One hub design is to serve all four wheels of a 69 g toy car, 120,000 hubs a year. Positions run outward from the tyre's inner face (0), in mm.

- Axle: 2.0 steel, ending at 5.1, knurled from 0.6 to 4.5. The hub is pushed on from outside. The bearing's end face is at -0.8, and 0.2 must stay free in front of it.
- Rear tyre: rubber, 7.1 wide, bore 11.2 unstretched, with a groove 12.2 across from 2.4 to 3.3 that slopes back to the bore at 3.8. It goes on from outside and has to stay on.
- Front tyre: hard plastic, glued, bore 11.72 from 3.8 outward, with a sloping shoulder from 3.3 to 3.8.
- Loads: 5.1 mN m drive torque and a child's 30 N pull outward.
- The outer face shows.

Moulded ABS gives a clean visible face and enough spring to grip a knurl. The bore is 1.98 mm, a light press on the shaft before the knurl bites. At 1 mm radius the drive torque is 5.1 N, spread over 3.9 mm of knurl; the hold against a 30 N pull has to be tested.

The bore is blind. The axle's end meets its bottom at 5.1, which puts the boss's foot at -0.6 and leaves the 0.2 mm gap without a gauge.

The barrel is 11.6 mm across: the rubber tyre is stretched by 0.4 mm, and the hard one has 0.12 mm for glue. A 0.5 mm ridge slopes on its outer side, so the rubber tyre slides over it, and is square on its inner side, to hold it against a pull. At 30 N this step presses on 19 mm² of rubber with 1.6 MPa, which may be enough to squeeze the tyre over the ridge, so the tyre's hold has to be tested too. The same slope stops the glued tyre.

Barrel and boss are separate walls of 1.2 and 1 mm under a face domed by 0.8 mm.

CAD program (CadQuery, mm):

```python
"""Hub."""

from math import cos, radians, sin
import cadquery as cq

TYRE_W = 7.1
TYRE_X = 21.4
HUB_D, HUB_DOME, HUB_SUNK = 11.6, 0.8, 0.4
HUB_WALL = 1.2
HUB_BOSS_D = 4
RIDGE_H, RIDGE_W, RIDGE_AT = 0.5, 1.4, 2.4  # keeps the tyre on its hub
WELL_X = 20.6
AXLE_D = 2
AXLE_END = 26.5
END_PLAY = 0.2
KNURL_GRIP = 0.02


def polar(origin, length, angle):
    return origin[0] + length * cos(radians(angle)), origin[1] + length * sin(radians(angle))


HUB_FACE = TYRE_W - HUB_SUNK
HUB_FOOT = WELL_X + END_PLAY - TYRE_X

r, inner, boss, bore = HUB_D / 2, HUB_D / 2 - HUB_WALL, HUB_BOSS_D / 2, (AXLE_D - KNURL_GRIP) / 2
top, ceiling, seat = HUB_FACE + HUB_DOME, HUB_FACE - 0.9, AXLE_END - TYRE_X
dome = ((r - 0.04) ** 2 + HUB_DOME ** 2) / (2 * HUB_DOME)
hub = (
    cq.Workplane("XZ")
    .polyline([
        (0, seat), (bore, seat), (bore, HUB_FOOT + 0.3), (bore + 0.3, HUB_FOOT), (boss - 0.1, HUB_FOOT), (boss, ceiling + 0.4),
        (inner - 0.1, ceiling), (inner, 0), (r - 0.04, 0), (r, RIDGE_AT), (r + RIDGE_H, RIDGE_AT), (r + RIDGE_H, RIDGE_AT + RIDGE_W - RIDGE_H),
        (r, RIDGE_AT + RIDGE_W), (r - 0.04, HUB_FACE)])
    .threePointArc(polar((0, top - dome), dome, 83), (0, top))
    .close()
    .revolve(360, (0, 0), (0, 1))
)

result = hub
```
